In the middle of a busway section, four taped copper bars have joints where contact tabs rise out of them. We need a second insulating layer between those joints and the earthed housing, thin enough to let the heat out.

Datum: the centre of the bundle. Its sides are flat at x ±11.25 and its underside is at z −30, with lower corners of radius 3. Tabs rise from the top, and the two outermost bend outward over the sides from z 29. Other insulation begins at y ±72, with its sides at x ±11.5 and its underside at z −30.25. Pads 54 mm high press across both with 0.13 MPa, so the surfaces should be level. The bars run at up to 100 °C. The bundle can't be threaded through anything once the tabs are on. One per section, 3,000 a year.

The tabs rule out a closed sleeve, so the liner is an open trough that goes on from below.

It's polyester film, 0.25 mm thick. That brings its sides to x ±11.5 and its underside to z −30.25, level with the insulation at each end, so the pads press evenly. Thin film also adds little to the path of the heat.

The trough is 144 mm long and fills the space between y −72 and 72. Its sides stop at z 29, just where the outer tabs begin to bend over them; higher sides would be in the tabs' way. The lower corners follow the bundle's radius.

A blank this simple is cut on a steel-rule die and folded hot over a form of the bundle's width, so that it keeps its shape until the bars are in.

CAD program (CadQuery, mm):

```python
"""Stack liner. Folded film that insulates the tabs' joints from the housing and leads the bars' heat to it."""

import cadquery as cq

HEIGHT = 115
LIP_OUT = 24.5
BAR_T = 4
BAR_H = 58
WRAP_T, BINDING_T = 0.5, 0.75
JOINT_T, JOINT_LAP = 1, 15  # the tape's build where it is lapped: up a tab, and round its bar to that far each side of it
LAP_GAP = 1  # leaves and bindings end short of the laps
ROW_Y = 36
TAB_W = 40
TAB_R = 2
STEP_GAP = 0.5  # a tab's taped step passes clear of the neighbouring bar's tape, and of the base above it
MID_Z = HEIGHT / 2
TOP_Z = HEIGHT - LIP_OUT  # the top cover's outer face
WRAPPED_T, WRAPPED_H = BAR_T + 2 * WRAP_T, BAR_H + 2 * WRAP_T
LEAF_T, JOINT_L = JOINT_T - WRAP_T, TAB_W + 2 * JOINT_LAP  # neighbours have their tabs in different rows, so one lap lies in each gap
STACK_PITCH = WRAPPED_T + LEAF_T
STACK_W = 3 * STACK_PITCH + WRAPPED_T
BAR_TOP = MID_Z + BAR_H / 2 - TOP_Z  # the tabs' heights count from the top cover's outer face
STEP_Z = BAR_TOP + WRAP_T + STEP_GAP + JOINT_T
LINER_L = 2 * (ROW_Y + LAP_GAP) + JOINT_L  # an open trough takes the binding's place over the laps
LINER_RISE = TOP_Z - MID_Z + STEP_Z - TAB_R  # from the bars' middle to where the tabs bend outward


def stack_block(build):
    """The four wrapped bars together, under insulation of that build, up to the liner's rim."""
    depth = WRAPPED_H / 2 + build
    return (
        cq.Workplane("XY")
        .workplane(offset=-depth)
        .box(STACK_W + 2 * build, LINER_L, depth + LINER_RISE, centered=(True, True, False))
        .edges("|Y and <Z")
        .fillet(WRAPPED_T / 2 + build)
    )


outside, inside = stack_block(BINDING_T), stack_block(LEAF_T)
liner = outside.cut(inside)

result = liner
```
